Two round steel posts, 14 mm in diameter, rise from a delivery robot's frame through the floor of its electronics bay to carry the deck. The floor is a 2 mm aluminium sheet with a 24 mm hole round each post, so that the tray can be lowered over them without exact alignment. This part closes the ring that is left, against splash and dust from the road below; fans keep the bay slightly above outside pressure. It is fitted from above before the deck goes on, and the nearest screw head begins 34 mm from the post's axis. 50 are needed a year.

A flat rubber washer closes a gap of unknown eccentricity better than a moulded grommet, which wants the post in the middle of the hole. EPDM stands weather and ozone, and a laser cuts it from sheet without a tool.

The bore is 13 mm, so it stretches over the 14 mm post and grips it all round. The outside is 38 mm. With the post central, that leaves 7 mm lying on the sheet round the 24 mm hole, enough to glue. With the post 5 mm off, right at the edge of the hole, 2 mm still overlaps on the short side.

At 3 mm the rubber is stiff enough to span the gap, 10 mm at its widest, without sagging, yet slides down the post by hand. It is glued to the floor only, so the post can still be drawn out when the tray is lifted.

CAD program (FreeCAD, mm):

```python
"""Riser seal. Closes the tray's floor round a riser; drawn unstretched."""

import FreeCAD as App
import Part
from FreeCAD import Vector

RISER_SEAL = (13, 38, 3)

bore, d, t = RISER_SEAL
seal = Part.makeCylinder(d / 2, t)
seal = seal.cut(Part.makeCylinder(bore / 2, t))

result = seal
Part.show(result)
```
